Needed: a short shaft that takes the drive from a servomotor to a toothed belt, in the gear case of a robot arm.

Positions are along the axis, from the case's front face:
- Belt pulley, 24 mm wide with a 55 H7 bore, centred at 13 mm.
- Two ball bearings, 40 × 62 × 12 mm, at 28 to 40 and 46 to 58 mm.
- The motor's splined shaft enters from the rear: 21 mm across, module 1.5, 12 teeth, 20° involute flanks, with its tip at 70 mm and its shoulder at 112 mm.
- Peak torque 28 N·m, up to 3,200 rpm, reversing all day. The motor must come off without disturbing the belt.
- 300 a year.

Torque hardly matters here. At the weakest section, 37.5 mm outside and 23 mm inside, 28 N·m gives about 3 MPa. The bearings and the spline set the sizes, and tempered 42CrMo4 is there for the spline's flanks.

The shaft is turned from bar and broached from 68 to 108 mm, so 38 mm of the motor's spline engages and 4 mm stays free before its shoulder. The motor simply pulls out. Ahead of the spline the bore opens to 23 mm, which clears the broach.

The pulley is shrunk onto a seat 0.09 mm over 55 mm, against a 58 mm collar, so it needs no key and has no play when the drive reverses. A 46 mm step meets the front bearing's inner ring at 28 mm, and a circlip groove at 58 mm holds the rear one.

CAD program (build123d, mm):

```python
"""A4 lay shaft."""

import math
from functools import cache
from typing import NamedTuple
from build123d import *

HERE = Location()
CUT = Mode.SUBTRACT
PITCH = {3: 0.5, 4: 0.7, 5: 0.8, 6: 1, 8: 1.25, 10: 1.5, 12: 1.75, 16: 2, 20: 2.5, 24: 3}
PRESS, SHRINK = 0.016, 0.09  # added to a shaft under a bearing, and under a hub that is shrunk on


def facing(way, x=0, y=0, z=0, turn=0):
    """A place at x, y, z whose own z points along way ("+x" to "-z"), turned about it."""
    normal = [(way[1] == axis) * (1 if way[0] == "+" else -1) for axis in "xyz"]
    return Plane((x, y, z), x_dir=(0, 1, 0) if way[1] == "x" else (1, 0, 0), z_dir=normal).location * Rot(0, 0, turn)


def polar(r, angle):
    return r * math.cos(math.radians(angle)), r * math.sin(math.radians(angle))


def circle_of(count, pcd, start=None):
    return [polar(pcd / 2, (180 / count if start is None else start) + 360 * k / count) for k in range(count)]


def rectangle(x0, x1, y0, y1, r=0):
    return [(x0, y0, r), (x1, y0, r), (x1, y1, r), (x0, y1, r)]


def chamfered(points):
    """A turned profile of (radius, z); a third number is the chamfer at that corner."""
    out = []
    for before, (r, z, *c), after in zip(points[-1:] + points[:-1], points, points[1:] + points[:1]):
        out += [(r + (p[0] - r) * c[0] / math.dist(p[:2], (r, z)), z + (p[1] - z) * c[0] / math.dist(p[:2], (r, z))) for p in (before, after)] if c else [(r, z)]
    return out


class Bolts(NamedTuple):
    """Like screws. Each place lies under a head, with z out of the work; grip is the length clamped."""
    size: int
    length: int
    grip: float
    places: list
    fine: float = None  # the pitch, if it isn't the coarse one

    def on(self, *frames):
        return self._replace(places=[frame * at for frame in frames for at in self.places])

    @property
    def pitch(self):
        return self.fine or PITCH[self.size]

    @property
    def thread(self):
        return math.ceil(self.length - self.grip + 2 * self.pitch)

    @property
    def drilled(self):
        return self.thread + 2 * self.pitch


def bolts(size, length, grip, at, spots=((0, 0),), fine=None):
    return Bolts(size, length, grip, [at * Pos(x, y, 0) for x, y in spots], fine)


class Motor(NamedTuple):
    """A servomotor. Its flange seats on z = 0, and the shaft points to +z."""
    square: int
    length: int
    flange: int
    spigot: int
    pcd: int
    screw: int
    shaft: int
    reach: int
    rotor: int
    sockets: int  # -1: they point to the rear, 1: to the flange
    kg: float

    @property
    def bolts(self):
        return bolts(self.screw, self.flange + 18, self.flange, facing("-z", z=-self.flange), circle_of(4, self.pcd))

    def socket(self, k):
        """The mouth of the power (0) or the resolver (1) socket."""
        return facing("+z" if self.sockets > 0 else "-z", self.square / 2 + 20, 48 * k - 24, 65 - self.length + 30 * self.sockets)


FOREARM = 1100
WRIST_MOTOR = Motor(square=155, length=220, flange=12, spigot=130, pcd=165, screw=10, shaft=21, reach=50, rotor=76, sockets=1, kg=15)
ARM_REAR = -210
ARM_FRONT = 385
CIRCLIPS = {40: (37.5, 1.75), 50: (47, 2), 70: (67, 2.5), 80: (76.5, 2.5), 120: (117, 2.5)}  # groove, thickness
SPLINE_MODULE = 1.5
SPLINE_PLAY = 0.03
QUILLS = {"A4": (57, 45, ARM_REAR - 36.5, ARM_FRONT + 297.5), "A5": (42, 30, ARM_REAR - 92.5, FOREARM - 305.5), "A6": (21, 0, ARM_REAR - 69.5, FOREARM - 270.5)}  # outside, bore, from, to
FRONT_FROM, FRONT_TO, WEB_FROM, WEB_TO, A4_PULLEY_BORE = 1, 25, 28, 58, 70  # in the gear case: the A4 pulleys and the bearings
HUB_SPLINES = {"bevel hub": (-14, 5), "pulley hub": (57, 90), "coupling": (50, 110), "lay shaft": (68, 108), "motor shaft": (68, 108), "A4 hub": (FRONT_FROM, 34)}
HUB_CLIPS = {"lay shaft": (40, WEB_TO), "A4 hub": (80, WEB_TO), "motor shaft": (40, WEB_FROM, -1)}  # journal, place and way of each circlip
HUB_SEAT = (55 + SHRINK) / 2
HUB_PROFILES = {
    "lay shaft": chamfered([(11.5, FRONT_FROM), (HUB_SEAT, FRONT_FROM, 0.8), (HUB_SEAT, FRONT_TO), (29, FRONT_TO), (29, 27), (23, 27), (23, WEB_FROM), (20 + PRESS / 2, WEB_FROM),
                            (20 + PRESS / 2, 108, 1), (7.8, 108, 0.5), (7.8, 68), (11.5, 68)]),
    "motor shaft": chamfered([(11.5, 22), (20 + PRESS / 2, 22, 1), (20 + PRESS / 2, WEB_TO), (23, WEB_TO), (23, 66), (37, 66, 0.5), (37, 70), ((A4_PULLEY_BORE + SHRINK) / 2, 70),
                              ((A4_PULLEY_BORE + SHRINK) / 2, 95, 0.8), (20, 95), (20, 108, 1), (7.8, 108, 0.5), (7.8, 68), (11.5, 68)]),
    "A4 hub": chamfered([(25.8, FRONT_FROM, 0.5), ((A4_PULLEY_BORE + SHRINK) / 2, FRONT_FROM, 0.8), ((A4_PULLEY_BORE + SHRINK) / 2, FRONT_TO), (42.5, FRONT_TO), (42.5, WEB_FROM),
                         (40 + PRESS / 2, WEB_FROM), (40 + PRESS / 2, 68, 0.8), (32.5 - PRESS / 2, 68, 0.5), (32.5 - PRESS / 2, 57), (30.5, 57), (30.5, 41), (23, 41), (23, 37), (29, 37), (29, 34), (25.8, 34)])}


def circlip_groove(d, z, way=1):
    return (CIRCLIPS[d][0], *sorted((z, z + way * (CIRCLIPS[d][1] + 0.25))))


def outline(points):
    """A sketch from corners (x, y); a third number rounds that corner."""
    edges, ends = [], []
    for before, (x, y, *r), after in zip(points[-1:] + points[:-1], points, points[1:] + points[:1]):
        corner = Vector(x, y)
        if r and r[0]:
            u, v = ((Vector(*p[:2]) - corner).normalized() for p in (before, after))
            half = math.acos(u.dot(v)) / 2
            ends.append([corner + way * (r[0] / math.tan(half)) for way in (u, v)])
            edges.append(Edge.make_three_point_arc(ends[-1][0], corner + (u + v).normalized() * (r[0] / math.sin(half) - r[0]), ends[-1][1]))
        else:
            ends.append([corner, corner])
    edges += [Edge.make_line(a[1], b[0]) for a, b in zip(ends, ends[1:] + ends[:1]) if (a[1] - b[0]).length > 1e-6]
    return Face(Wire(edges))


def slab(points, z0, z1, at=HERE, mode=Mode.ADD, draft=0):
    """Extrudes an outline from z0 to z1."""
    sketch = points if isinstance(points, Face) else outline(points)
    sketch = at * Pos(0, 0, z0) * (sketch if sketch.normal_at().Z * (z1 - z0) > 0 else -sketch)
    return extrude(sketch, abs(z1 - z0), taper=draft, mode=mode)


def turned(profile, at=HERE, mode=Mode.ADD, arc=360):
    """Revolves a profile of (radius, z) about z."""
    return revolve(at * Rot(90, 0, 0) * outline(profile), Axis.Z.located(at), arc, mode=mode)


def flank(module, teeth, thinner, radii):
    """(radius, half the tooth's angle) along a 20 degree involute."""
    r = module * teeth / 2

    def involute(radius):
        pressure = math.acos(min(1, r * math.cos(math.radians(20)) / radius))
        return math.tan(pressure) - pressure
    return [(q, math.degrees((math.pi * module / 2 - thinner) / (2 * r) + involute(r) - involute(q))) for q in radii]


def gear_corners(module, teeth, thinner, root=1.25, tip=1):
    r = module * teeth / 2
    foot = max(r * math.cos(math.radians(20)), r - 0.6 * module)
    rise = flank(module, teeth, thinner, (r - root * module, *[foot + share * (r + tip * module - foot) for share in ((0, 0.2, 0.45, 0.7, 1) if teeth < 20 else (0, 0.3, 0.65, 1))]))
    return [polar(q, 360 * k / teeth + hand * half) for k in range(teeth) for hand in (-1, 1) for q, half in rise[::-hand]]


def grooves(*rings):
    for d, z0, z1 in rings:
        turned(rectangle(d / 2, d / 2 + 6, z0, z1), mode=CUT)


def spline_teeth(d):
    return round(d / SPLINE_MODULE) - 2


def spline_corners(d, hole=False):
    """An involute spline of outside diameter d, or the hole that it slides into."""
    return gear_corners(SPLINE_MODULE, spline_teeth(d), *((-SPLINE_PLAY, 0.8, 1.1) if hole else (0,)))


def spline_hole(d, z0, z1):
    slab(spline_corners(d, hole=True), z0, z1, mode=CUT)


@cache
def make_case_hub(kind):
    with BuildPart() as hub:
        turned(HUB_PROFILES[kind])
        grooves(circlip_groove(*HUB_CLIPS[kind]))
        spline_hole(QUILLS["A4"][0] if kind == "A4 hub" else WRIST_MOTOR.shaft, *HUB_SPLINES[kind])
    return hub.part


result = make_case_hub('lay shaft')
```
